This panel closes the electronics bay at the back of a laboratory balance, carries the main board and lets out its heat, up to 1.5 W. The opening is 143.6 mm wide and 230.8 mm high; the datum is the middle of its lower edge, with x to the right seen from the front. Two aluminium posts take 2.9 mm screws at x ±67, heights 13.5, 50 and 204 mm.

The board's socket side lies 19 mm inside the panel's outer face, with M3 fixings at x ±54, heights 18 and 104 mm. At height 49.5 mm it carries a D-sub plug (x 31.5, flange 15 mm above the board, jack screws 25 mm apart), a USB type B socket (x -2.5, 12 × 11 mm, 16.2 mm tall) and a 15 mm spacer (x -17). A barrel socket, 10 × 11.5 mm and 19.5 mm tall, stands at x -47, height 28 mm. Plugs push with up to 15 N. 3,000 a year.

The sockets differ in height, and that shapes the panel. The barrel socket reaches the outer face, but the D-sub's flange stops 15 mm above the board and has to bear on the sheet from behind. So the panel is flat round the barrel socket and has a dish 3 mm deep, 108 × 22 mm at its bottom, round the other two. With 1 mm sheet the dish's inner face lies exactly 15 mm from the board. Jack screws and spacer tie it there, close to where plugs push.

DC01 steel, turret-punched and painted, needs no tool of its own at 3,000 a year. The dish's 45° sides let it be embossed by a row of hits.

Eighteen slots of 32 × 2.5 mm give about 1,400 mm² of vent, in two rows level with the board's upper part and four well above it, so warm air leaves by convection. Six 3.6 mm holes give the 2.9 mm screws some play. The flat areas leave room to weld on the board's standoffs.

CAD program (CadQuery, mm):

```python
"""Rear panel. z = 0 is the outer face, and z points into the bay.

y points up, and the brief's datum lies at x = 0, y = 82. Constants named Z are heights, measured along y.
"""

import cadquery as cq

PANEL_W, PANEL_Z, PANEL_R, SHEET, PANEL_HOLE = 71.5, (83, 312.5), 2, 1, 3.6
VENT, VENT_X, VENT_Z = (32, 2.5), (-40, 0, 40), (166, 176, 253, 263, 273, 283)
PANEL_SCREWS = [(x, z) for x in (-67, 67) for z in (95.5, 132, 286)]
PORT_Z, DISH, DISH_R, DISH_DEEP = 131.5, (108, 22), 8, 3
DSUB_X, DSUB_PITCH, USB_X, SPACER_X, JACK = 31.5, 25, -2.5, -17, (-47, 110)


def both_sides(half):
    """An outline from its right half."""
    return half + [(-x, y) for x, y in reversed(half)]


DSUB_CUT = [(DSUB_X + x, PORT_Z + z) for x, z in both_sides([(8.8, -5.7), (10.8, 5.7)])]  # IEC 60807-3 shell E, mounted from behind
DSUB_R, USB_CUT, JACK_CUT = 3, (12.8, 11.8), (10.6, 12.1)
DISH_HOLES = [(DSUB_X - DSUB_PITCH / 2, PORT_Z), (DSUB_X + DSUB_PITCH / 2, PORT_Z), (SPACER_X, PORT_Z)]

panel = (
    cq.Workplane("XY")
    .moveTo(0, sum(PANEL_Z) / 2)
    .rect(2 * PANEL_W, PANEL_Z[1] - PANEL_Z[0])
    .extrude(SHEET)
    .edges("|Z")
    .fillet(PANEL_R)
)

dish_outline = (
    cq.Sketch()
    .rect(DISH[0] + 2 * DISH_DEEP, DISH[1] + 2 * DISH_DEEP)
    .vertices()
    .fillet(DISH_R + DISH_DEEP)
)
dish = cq.Workplane("XY", origin=(0, PORT_Z, 0)).placeSketch(dish_outline).extrude(DISH_DEEP, taper=45)
panel = panel.union(dish.translate((0, 0, SHEET))).cut(dish)

dsub_outline = cq.Sketch().polygon(DSUB_CUT + DSUB_CUT[:1]).vertices().fillet(DSUB_R)
depth = DISH_DEEP + SHEET
cuts = (
    cq.Workplane("XY")
    .placeSketch(dsub_outline)
    .extrude(depth)
    .pushPoints([(x, z) for x in VENT_X for z in VENT_Z])
    .slot2D(*VENT)
    .extrude(depth)
    .pushPoints(PANEL_SCREWS)
    .circle(PANEL_HOLE / 2)
    .extrude(depth)
    .pushPoints(DISH_HOLES)
    .circle(1.6)
    .extrude(depth)
    .pushPoints([(USB_X, PORT_Z)])
    .rect(*USB_CUT)
    .extrude(depth)
    .pushPoints([JACK])
    .rect(*JACK_CUT)
    .extrude(depth)
)

result = panel.cut(cuts)
```
